The piston runs in a 40 mm air cylinder at up to 1,000 mm/s, pushes its rod with 880 N and pulls it with 772 N. It travels 120.5 mm between two soft stops whose faces are 137 mm apart, and carries a 40 × 33 × 2.3 mm seal, a split magnet ring of 39 × 28 × 4.8 mm with its middle 8.2 mm from the rod-side face, and a split wear ring of 39.8 × 37 × 3.3 mm. The steel rod is 13.93 mm in diameter before plating, with its shoulder, chamfered 0.5 mm at the rim, 7.5 mm inside that same face, and an unplated 9.03 mm spigot beyond it; nothing may leak past it or stand proud of the rear face. Yearly need: 6,000.

137 mm less 120.5 mm of travel leaves a piston 16.5 mm long. I turn it from 6061-T6 bar: aluminium keeps the moving mass low and doesn't short the magnet's field. Outside, grooves and rod seat are cut in one chucking, so they run true.

The body is 39.5 mm across, 0.25 mm clear of the bore all round, so the wear ring touches first. Three grooves, 2.5, 5 and 3.5 mm wide, hold seal, magnet and wear ring in that order from the rod side, with at least 1.1 mm of metal between them.

A 14.1 mm socket takes the rod. Thrust bears on its shoulder, about 53 mm², at 880 / 53 = 17 MPa.

The 9 mm hole grips the spigot by 0.03 mm, with sealant against leaks. A countersink, 12.4 mm wide and 3 mm deep, takes the riveted head flush and carries the pull.

The model, in FreeCAD:

```python
"""Piston. z = 0 is the face on the rod side."""

import FreeCAD as App
import Part
from FreeCAD import Vector

BORE = 40
EDGE = 0.5
PISTON_D, PISTON_L = 39.5, 16.5
SEAL_Z, SEAL_GROOVE_W, SEAL_ROOT_D = 2, 2.5, 33
MAGNET_Z = 5.7
MAGNET_W = 5
MAGNET_ROOT_D = 28
WEAR_Z = 11.8
WEAR_W = 3.5
WEAR_ROOT_D = 37
ROD_SOCKET_D, ROD_SOCKET_L = 14.1, 7.5
SPIGOT_D = 9
RIVET_D = 12.4
RIVET_L = 3


def groove(inner_d, outer_d, z, width):
    """Plain ring or groove."""
    base = Vector(0, 0, z)
    return Part.makeCylinder(outer_d / 2, width, base).cut(Part.makeCylinder(inner_d / 2, width, base))


piston = Part.makeCylinder(PISTON_D / 2, PISTON_L)
piston = piston.makeChamfer(EDGE, [e for e in piston.Edges if isinstance(e.Curve, Part.Circle)])
piston = piston.cut(groove(SEAL_ROOT_D, BORE, SEAL_Z, SEAL_GROOVE_W))
piston = piston.cut(groove(MAGNET_ROOT_D, BORE, MAGNET_Z, MAGNET_W))
piston = piston.cut(groove(WEAR_ROOT_D, BORE, WEAR_Z, WEAR_W))
# Socket for the rod, hole for its spigot, countersink for the rivet head
piston = piston.cut(Part.makeCylinder(SPIGOT_D / 2, PISTON_L))
piston = piston.cut(Part.makeCylinder(ROD_SOCKET_D / 2, ROD_SOCKET_L))
piston = piston.cut(Part.makeCone(ROD_SOCKET_D / 2 + EDGE, ROD_SOCKET_D / 2, EDGE))
piston = piston.cut(Part.makeCone(SPIGOT_D / 2 + EDGE, SPIGOT_D / 2, EDGE, Vector(0, 0, ROD_SOCKET_L)))
piston = piston.cut(Part.makeCone(SPIGOT_D / 2, RIVET_D / 2, RIVET_L, Vector(0, 0, PISTON_L - RIVET_L)))

result = piston
Part.show(result)
```
